A robot car's small caster wheel, 34.5 mm across and 17.5 mm wide, has a soft tread moulded round this hub, and carries 40 N at up to 1,140 rpm, when the car spins on the spot. It turns on a 5.85 mm steel axle through two bronze bushes, 6 x 9 mm and 6 mm long, between fork legs whose inner faces stand 11.3 mm either side of the wheel's middle plane. A loose dust cap closes each side: a 20.4 mm disc, 1.2 mm thick, with a 12.25 mm bore, chamfered 0.3 mm at both ends, and a collar 3.5 mm long overall, which must sit with its inner face 7.5 mm from the middle plane. Ten thousand hubs a year run in hair and floor dust.

Polypropylene is cheap, tough and takes a soft TPE tread moulded over it. The mould parts in the middle plane, so most faces draft outward from a 2 mm web.

The rim is 25 mm across, which leaves 4.75 mm of tread. A rib 0.65 mm high and 2 mm wide runs round its middle and stops the tread from creeping sideways.

The centre tube is 12 mm outside, for the dust caps to turn on, with a 13.2 mm shoulder 7.5 mm out that sets their place. Each bush presses into an 8.9 mm seat, only 3 mm long; beyond it the bore opens by 1° and ends in a 0.3 mm chamfer, so the bush starts straight. The bush stops on a step 5 mm from the middle and stands 0.5 mm beyond the 21 mm tube. The fork's leg, 0.3 mm away, therefore rubs on bronze and not on the tube's end.

CAD program (build123d, mm):

```python
"""Caster hub."""

import math
from build123d import *

LEAD_IN = 0.3
MOULD_DRAFT = 1
CORE_D, CORE_RIM_T, CORE_W = 25, 1.7, 17.5
CORE_WEB, CORE_ROOT_R, CORE_TUBE_D, CORE_TUBE_L, CORE_SHOULDER_D = 2, 0.6, 12, 21, 13.2
CORE_SEAT_D, CORE_SEAT_L, CORE_BORE, CORE_KEY_H, CORE_KEY_W = 8.9, 3, 8, 0.8, 2
GUARD_Z = 7.5
CASTER_BUSH_Z = 5


def tan(angle):
    return math.tan(math.radians(angle))


def rounded_path(corners, close=False):
    """A line through corners (u, v) or (u, v, radius)."""
    points, edges = [Vector(c[0], c[1]) for c in corners], []
    spans = []
    for k, (corner, p) in enumerate(zip(corners, points)):
        if len(corner) == 2:
            spans.append((p, p))
            continue
        back, on = (points[k - 1] - p).normalized(), (points[(k + 1) % len(points)] - p).normalized()
        half = math.radians(back.get_angle(on)) / 2
        spans.append((p + back * (corner[2] / math.tan(half)), p + on * (corner[2] / math.tan(half))))
        edges.append(Edge.make_three_point_arc(spans[-1][0], p + (back + on).normalized() * corner[2] * (1 / math.sin(half) - 1), spans[-1][1]))
    for (_, a), (b, _) in zip(spans, spans[1:] + spans[:1] * close):
        if (b - a).length > 1e-6:
            edges.append(Edge.make_line(a, b))
    return Wire.combine(edges)[0]


def outline(corners):
    """The face inside corners (u, v) or (u, v, radius)."""
    face = Face(rounded_path(corners, close=True))
    return face if face.normal_at().Z > 0 else -face


def turned(corners, mode=Mode.ADD, at=(0, 0)):
    """Revolves the section through corners (r, z) or (r, z, radius) about an upright axis."""
    return revolve(Pos(*at) * (Plane.XZ * outline(corners)), Axis((*at, 0), (0, 0, 1)), mode=mode)


def both_sides(corners):
    """A half section (r, z) closed by its mirror image in z = 0."""
    return list(corners) + [(c[0], -c[1], *c[2:]) for c in reversed(corners) if c[1]]


def core_outside():
    """Half of the hub's rim where the tread grips it, from the key to the side."""
    r, edge = CORE_D / 2, CORE_W / 2
    return [(r + CORE_KEY_H, CORE_KEY_W / 2), (r + edge * tan(MOULD_DRAFT), CORE_KEY_W / 2, CORE_KEY_H / 2), (r, edge)]


edge, web, end, tube, inner = CORE_W / 2, CORE_WEB / 2, CORE_TUBE_L / 2, CORE_TUBE_D / 2, CORE_D / 2 - CORE_RIM_T
seat, land, shoulder, bore = CORE_SEAT_D / 2, CASTER_BUSH_Z + CORE_SEAT_L, CORE_SHOULDER_D / 2, CORE_BORE / 2
mouth, draft = seat + (end - LEAD_IN - land) * tan(MOULD_DRAFT), tan(MOULD_DRAFT)
with BuildPart() as hub:
    turned(both_sides([*core_outside(), (inner, edge), (inner - edge * draft, web, CORE_ROOT_R), (shoulder + GUARD_Z * draft, web, CORE_ROOT_R), (shoulder, GUARD_Z), (tube, GUARD_Z, LEAD_IN),
                       (tube, end - LEAD_IN), (tube - LEAD_IN, end), (mouth + LEAD_IN, end), (mouth, end - LEAD_IN), (seat, land), (seat, CASTER_BUSH_Z),
                       (bore, CASTER_BUSH_Z), (bore - CASTER_BUSH_Z * draft, 0)]))

result = hub.part
```
